These sheets build the 120 mm long magnet carrier of a six-pole servo rotor, 240 to a motor and 480,000 a year. They fit a 34.44 mm shaft with a keyway 6 mm wide, its floor 15.6 mm from the axis, and pass on 37 N m. Six glued magnets a row, each covering 56° with its inner face on a 25 mm radius, must be located round the core, and the front half's poles must stand 10° from the rear half's to cancel cogging; each pole carries about 2.2 mWb.

The two halves differ only in pole angle, so one sheet can serve both. I set the poles 5° off the driving tab. Turned over, the sheet puts them 5° off the other way, which makes the 10° stagger without a second die.

It is stamped from 0.5 mm M400-50A with bonding varnish. The outside is 50 mm, to carry the magnets. Six ribs, 1.6 mm wide and 0.7 mm high, stand in the 1.7 mm gaps between magnets and place them for gluing.

The bore is 34.5 mm, 0.06 mm over the shaft, so a bonded core slides on. A tab 5.94 mm wide enters the keyway. At 37 N m it sees about 2,240 N over 120 × 0.96 mm, the flat of its flank between the rounded tip and the shaft's edge, or 19 MPa. The 7.75 mm of steel under the magnets carries half a pole's flux at 1.2 T.

CAD program (build123d, mm):

```python
"""Rotor lamination. The poles stand half the stagger off the tab: turned over, the same sheet serves the other half."""

from build123d import *

SHEET = 0.5
POLES = 6
STAGGER = 10
ROTOR_CORE_D, ROTOR_BORE = 50, 34.5
POLE_RIB_W, POLE_RIB_H = 1.6, 0.7
TAB_W, TAB_R = 6, 15.6  # the shaft's long keyway, and the radius of its floor

with BuildPart() as lamination:
    with BuildSketch():
        Circle(ROTOR_CORE_D / 2)
        with PolarLocations(ROTOR_CORE_D / 2, POLES, STAGGER / 2):
            RectangleRounded(2 * POLE_RIB_H, POLE_RIB_W, 0.3)
        Circle(ROTOR_BORE / 2, mode=Mode.SUBTRACT)
        with Locations((0, TAB_R + 0.1)):
            RectangleRounded(TAB_W - 0.06, 4, 0.3, align=(Align.CENTER, Align.MIN))
    extrude(amount=SHEET)

result = lamination.part
```
